The mains box of a therapy machine needs its front, top and rear skin. Drinks get spilt on it and it is wiped with disinfectant. 200 a year.

Measure x from the front face, y from the middle, z from the floor.
- Two upright steel side plates, outer faces at y = ±70, close the ends; the joint must be tight.
- Front and rear faces are 164 mm apart. A tray with its top at z = 6 closes the bottom.
- A mains inlet in one side plate takes x 11 to 63, z 44 to 76. Behind it a partition ends at x = 63.5, z = 82; leave little gap above it.
- Two fuse holders, 12 mm thread, point up at x = 141, y = ±26, and reach 32 mm down, with wires below.
- Two M12 sockets face rearward at y = −36 and −4, z = 24.
- M3 screws join it to the tray: in front at y = ±54, z = 70; on top at x = 152, y = ±54.
- Hands touch the edges.

The skin must be tight and carries almost nothing, so it is one strip of 1 mm DC01 steel, laser-cut and bent. DC01 folds easily and welds to the steel side plates, so the corner seams can be closed and ground flush. Bare DC01 would rust under drinks and disinfectant, so the skin is painted after welding.

The profile follows what stands inside. The front rises to z = 88 and the roof to 96 at x = 42, over the inlet. The roof then slopes down to a shelf at z = 53, and passes about 1 mm above the partition's top corner. At that height the fuse holders end at z = 21 and leave 15 mm above the tray for their wires.

The inside bend radii are 6 mm at the two front bends and 3 mm at the shelf. Fuse holes are 12.5 mm, socket holes 12.2 and screw holes 3.4. The side and lower edges have a 0.3 mm break, because hands meet them. Welding and grinding the seams take it off the side edges, so these are broken again before painting.

The part in build123d (millimetres):

```python
"""Box cover. The front face, the brief's x = 0, lies at x = -171 here; y and z are the brief's."""

from build123d import *

CLEAR = {2: 2.4, 3: 3.4, 4: 4.5, 5: 5.5, 6: 6.6, 8: 9}  # clearance holes
EDGE_BREAK = 0.3  # on the outside of the side and lower edges
BOX_FRONT, BOX_REAR, BOX_Y, BOX_SHELF = -171, -7, 70, 53
BOX_ROOF = [(BOX_FRONT, 88), (-129, 96), (-50, BOX_SHELF), (BOX_REAR, BOX_SHELF)]
COVER_T, COVER_BENDS = 1, [6, 6, 3, 3]
TRAY_Z, TRAY_T = 4, 2
DECK = TRAY_Z + TRAY_T
COVER_SCREW_Y, COVER_SCREW_Z, COVER_SCREW_X = 54, 70, -19  # two in the front, two in the shelf
FUSES, FUSE_HOLE = [(-30, j * 26) for j in (-1, 1)], 12.5
SOCKET_Y, SOCKET_Z, SOCKET_HOLE = (-36, -4), 24, 12.2  # drives, controller


def drill(d, places, way, depth, point=False, mouth=0):
    """Holes from each place along way; point: ending in the drill's cone; mouth: a 90 degree countersink that wide."""
    top = [(mouth / 2, 0), (d / 2, (mouth - d) / 2)] if mouth else [(d / 2, 0)]
    tip = [(d / 2, depth), (0, depth + (0.182 * d if point else 0))]
    tool = Solid.revolve(Plane.XZ * Face(Wire.make_polygon([(0, 0), *top, *tip])), 360, Axis.Z)
    add([Plane(origin=p, z_dir=way) * tool for p in places], mode=Mode.SUBTRACT)


X = Vector(1, 0, 0)
Z = Vector(0, 0, 1)


def at_z(points, z):
    return [(x, y, z) for x, y in points]


COVER_SCREWS = [[(x, j * COVER_SCREW_Y, z) for j in (-1, 1)] for x, z in ((BOX_FRONT, COVER_SCREW_Z), (COVER_SCREW_X, BOX_SHELF))]


def box_outline(inset):
    """The box from the side, inset from the cover's outside."""
    with BuildSketch(mode=Mode.PRIVATE) as outline:
        Polygon((BOX_FRONT, -50), (BOX_REAR, -50), *BOX_ROOF[::-1], align=None)
        for point, r, outward in zip(BOX_ROOF, COVER_BENDS, (1, 1, 0, 1)):
            fillet(outline.vertices().sort_by_distance(point)[0], r + outward * COVER_T)
        if inset:
            offset(amount=-inset)
    return outline.sketch


with BuildPart() as cover:
    with BuildSketch(Plane.XZ):
        add(box_outline(0))
        with Locations((0, DECK)):
            Rectangle(1000, 500, align=(Align.CENTER, Align.MIN), mode=Mode.INTERSECT)
    extrude(amount=BOX_Y, both=True)
    chamfer(cover.edges().filter_by(Plane.XZ) + cover.edges().filter_by(Axis.Y).group_by(Axis.Z)[0], EDGE_BREAK)
    with BuildSketch(Plane.XZ):
        add(box_outline(COVER_T))
    extrude(amount=BOX_Y, both=True, mode=Mode.SUBTRACT)
    drill(FUSE_HOLE, at_z(FUSES, BOX_SHELF), -Z, COVER_T)
    drill(SOCKET_HOLE, [(BOX_REAR, y, SOCKET_Z) for y in SOCKET_Y], -X, COVER_T)
    drill(CLEAR[3], COVER_SCREWS[0], X, COVER_T)
    drill(CLEAR[3], COVER_SCREWS[1], -Z, COVER_T)

result = cover.part
```
